A robot's elbow needs a fixed end stop. It stands in a boss on the cast aluminium elbow housing, which is about 46 mm across at its face and leaves room for a hole 55 mm deep, closed at the bottom. Count heights from that face. A polyurethane sleeve, 36 mm outside, sits on your part from 12 to 48 mm and meets the other arm at 30 mm. With the drive at peak torque and the arm's weight behind it, the contact force is 18.5 kN, sideways, from either direction. That must leave no permanent set. In a real crash your part should give way before the casting does, without breaking off, and a fitter on site must be able to pull it and fit another from outside. 200 a year.

The part is a round pin pressed into the boss, loaded in bending at the boss's face: 18.5 kN × 30 mm = 555 N m. At 30 mm diameter the stress is 555,000 / 2,651 = 209 MPa, well under the yield of S355. A 25 mm pin would see 362 MPa and take a set. Thirty also leaves 3 mm of wall in the sleeve.

I turn it from S355 and leave it soft. In a crash it then bends and stays in one piece, where a hardened pin could snap.

It uses the full 55 mm of depth. The peak pressure on the aluminium is about 18,500 / (30 × 55) × (4 + 6 × 30 / 55) = 82 MPa. The pin is 0.04 mm over its 30 mm hole, with a 2 mm long taper to start it straight. A flat 0.5 mm deep runs along one side, from the inner end to 3 mm above the boss's face. Without it the air in the closed hole has no way out, is squeezed under the pin and holds it off the bottom. The fitter turns the flat toward the elbow joint's axis, where the blows press least, so the 82 MPa stands. Even turned the worst way, it raises the bending stress only to about 212 MPa.

It stands 66 mm out of the boss. The closed hole rules out driving it from behind, so the outer end has an M10 thread for a puller. Zinc plating keeps rust off.

The part in CadQuery (millimetres):

```python
"""Stop pin."""

import math
import cadquery as cq

# ISO 4762 class 12.9, set with a threadlocker that also seals
PITCH = {3: 0.5, 4: 0.7, 5: 0.8, 6: 1, 8: 1.25, 10: 1.5, 12: 1.75, 16: 2}
STOP_D = 30
STOP_H, STOP_DEPTH, STOP_PRESS = 66, 55, 0.04
PULLER_M, PULLER_LENGTH, PULLER_GRIP = 10, 12, 0  # grip: from the head to the tapped face
STOP_VENT = (0.5, 3)  # a flat lets the air out of the closed hole: its depth, and how far it runs past the boss's face


def thread_depths(m, length, grip):
    """How deep a blind hole is tapped and drilled."""
    lead = 1.5 * PITCH[m]
    thread = math.ceil(length - grip + lead)
    return thread, math.ceil(thread + lead)


def tap_drill(m):
    return round(m - PITCH[m] + 0.001, 1)


r, (depth, past) = (STOP_D + STOP_PRESS) / 2, STOP_VENT
thread, hole = thread_depths(PULLER_M, PULLER_LENGTH, PULLER_GRIP)

pin = (
    cq.Workplane("XZ")
    .polyline([(0, -STOP_DEPTH), (r - 0.6, -STOP_DEPTH), (r, 2 - STOP_DEPTH),
               (r, STOP_H - 2), (r - 1, STOP_H), (0, STOP_H)])
    .close()
    .revolve(360, (0, 0), (0, 1))
)

# faces the joint's axis when fitted
vent = (
    cq.Workplane("XY")
    .box(depth + 1, 2 * r, STOP_DEPTH + past, centered=(False, True, False))
    .translate((-r - 1, 0, -STOP_DEPTH))
)
pin = pin.cut(vent)

pin = pin.cut(cq.Workplane("XY", origin=(0, 0, STOP_H)).circle(PULLER_M / 2).extrude(-thread))
pin = pin.cut(cq.Workplane("XY", origin=(0, 0, STOP_H)).circle(tap_drill(PULLER_M) / 2).extrude(-hole))

result = pin
```
